A delivery robot needs a panel to close the low opening in its nose and carry two ultrasonic sensors. Datum: the centre of the panel's face. The opening is 171 mm wide with 8 mm corners. Its top edge is 69.4 mm up at the corners, and the bumper lies 72 mm below. Two steel chassis tabs stand 17.5 mm behind the face. They are 30 mm wide, centred 62 mm to each side, reach from 48 mm below to 48 mm above, and can be tapped M4.

The sensors come in rubber sleeves, 18 mm across, that grip a 2.5 mm edge. They sit at ±62 mm, 21 mm up, and reach 20 mm back, into a 21 mm hole in each tab. Two floor sensors behind look out at ±70 mm, 51 mm up. A shoe may press the top edge with 100 N. The same panel, drilled, will also carry 29 V contacts at the tail, so it must not feed a flame. 1,000 a year here, and as many there.

Two thousand mouldings a year from one tool suit injection moulding. The contacts ask for flame-retardant ABS, grade V0.

The face is 170 × 138 mm and 2.5 mm thick, as the sleeves require, with an 8 mm rim. Sensor holes are 17.6 mm, so the rubber grips. Two 16 × 20 mm windows let the floor sensors see out.

Four hollow feet reach back 17.5 mm to the tabs, with the screw heads sunk in 11 mm wells. The lower pair is at ±62 mm. The upper pair moves in to ±53 mm to pass the windows. The rows are 82 mm apart, close to the tabs' full height, which leaves only 28 mm of panel above the upper screws for a shoe to bend. A rib joins the feet of each row, and two upright ribs at ±34 mm tie the rows together. How far the top edge gives under 100 N is still to be tested.

The part in build123d (millimetres):

```python
"""Sonar panel. It lies on its back: the face is on z = 0 and looks along +z, and the panel's top is toward +y."""

import math
from functools import cache
from build123d import *

SIDES = (-1, 1)
UP, DOWN = (0, 0, 1), (0, 0, -1)
STANDING = (Align.CENTER, Align.CENTER, Align.MIN)
HANGING = (Align.CENTER, Align.CENTER, Align.MAX)
WALL = 2.5
RIB = 1.6
DRAFT = 1
GAP = 0.3
CLEAR = {3: 3.4, 4: 4.5, 5: 5.5, 6: 6.6}  # ISO 273 medium
WELL_D = 11
END_PANEL = (170, 138)
END_PANEL_X = 228.5
END_PANEL_RIM = 8
END_TAB_Y = 62
END_PANEL_RIB = 34
SONAR_SEAT = 17.6
END_PANEL_ROWS, SONARS = ((END_TAB_Y, -41), (53, 41)), [(side * END_TAB_Y, 21) for side in SIDES]
END_PANEL_SCREWS = [(side * x, y) for x, y in END_PANEL_ROWS for side in SIDES]
STRIP_Y = (-20, 6)
STRIP_STUD = 24
END_TAB_X = 211
DROP_WINDOWS, DROP_WINDOW = [(-70, 51), (70, 51)], (16, 20)
X = (1, 0, 0)


def facing(point, normal, across=None):
    """A place at the point, with its z along the normal."""
    return Location(Plane(origin=point, x_dir=across, z_dir=normal))


def level(points, z, normal=UP):
    return [facing((x, y, z), normal, X) for x, y in points]


def holes(places, d, depth):
    """Holes that run from each place against its z."""
    with Locations(*places):
        Cylinder(d / 2, depth, align=HANGING, mode=Mode.SUBTRACT)


def pegs(places, d, height, draft=0, mode=Mode.ADD):
    """Round bosses that are d across at each place and widen along its z."""
    with Locations(*places):
        if draft:
            Cone(d / 2, d / 2 + height * math.tan(math.radians(draft)), height, align=STANDING, mode=mode)
        else:
            Cylinder(d / 2, height, align=STANDING, mode=mode)


@cache
def rounded(length, width, corner, grow=0):
    with BuildSketch() as outline:
        RectangleRounded(length + 2 * grow, width + 2 * grow, corner + grow)
    return outline.face()


def stack(shape, *rows):
    """A solid with straight walls through shape(value) at each (z, value)."""
    return Solid.make_loft([shape(value).outer_wire().moved(Pos(0, 0, z)) for z, value in rows], ruled=True)


def pan(size, corner, z0, z1, draft, grow=0):
    """A rounded block of that size at z0, which widens toward z1."""
    return stack(lambda g: rounded(*size, corner, g), (z0, grow), (z1, grow + abs(z1 - z0) * math.tan(math.radians(draft))))


def rib(start, end, normal, height):
    """A drafted rib on the wall between two points."""
    a, b = Vector(start), Vector(end)
    root, lean = Plane(origin=(a + b) / 2, x_dir=b - a, z_dir=normal), 2 * height * math.tan(math.radians(DRAFT))
    return Solid.make_loft([Wire.make_rect((b - a).length - less, RIB - less, root.offset(z)) for z, less in ((-GAP, 0), (height, lean))], ruled=True)


strips = False

foot, reach = END_TAB_X - END_PANEL_X, END_PANEL[1] / 2 - 2 * WALL
with BuildPart() as panel:
    add(pan(END_PANEL, 8, 0, -END_PANEL_RIM, DRAFT))
    fillet(panel.edges().group_by(Axis.Z)[-1], 1.5)
    add(pan(END_PANEL, 8, -WALL, -END_PANEL_RIM, DRAFT, -WALL), mode=Mode.SUBTRACT)
    holes(level(SONARS, 0), SONAR_SEAT, WALL)
    with BuildSketch(), Locations(*DROP_WINDOWS):
        RectangleRounded(*DROP_WINDOW, 4)
    extrude(amount=-WALL, mode=Mode.SUBTRACT)
    add([rib((-x, y, -WALL), (x, y, -WALL), DOWN, END_PANEL_RIM) for x, y in END_PANEL_ROWS])
    add([rib((side * END_PANEL_RIB, -reach, -WALL), (side * END_PANEL_RIB, reach, -WALL), DOWN, END_PANEL_RIM - 1) for side in SIDES])
    pegs(level(END_PANEL_SCREWS, foot), WELL_D + 4, -foot - 1, DRAFT)
    pegs(level(END_PANEL_SCREWS, foot + WALL), WELL_D, -foot, DRAFT, Mode.SUBTRACT)
    holes(level(END_PANEL_SCREWS, foot + WALL), CLEAR[5], WALL)
    if strips:
        holes(level([(side * STRIP_STUD, y) for y in STRIP_Y for side in SIDES], 0), CLEAR[4], WALL)

result = panel.part
```
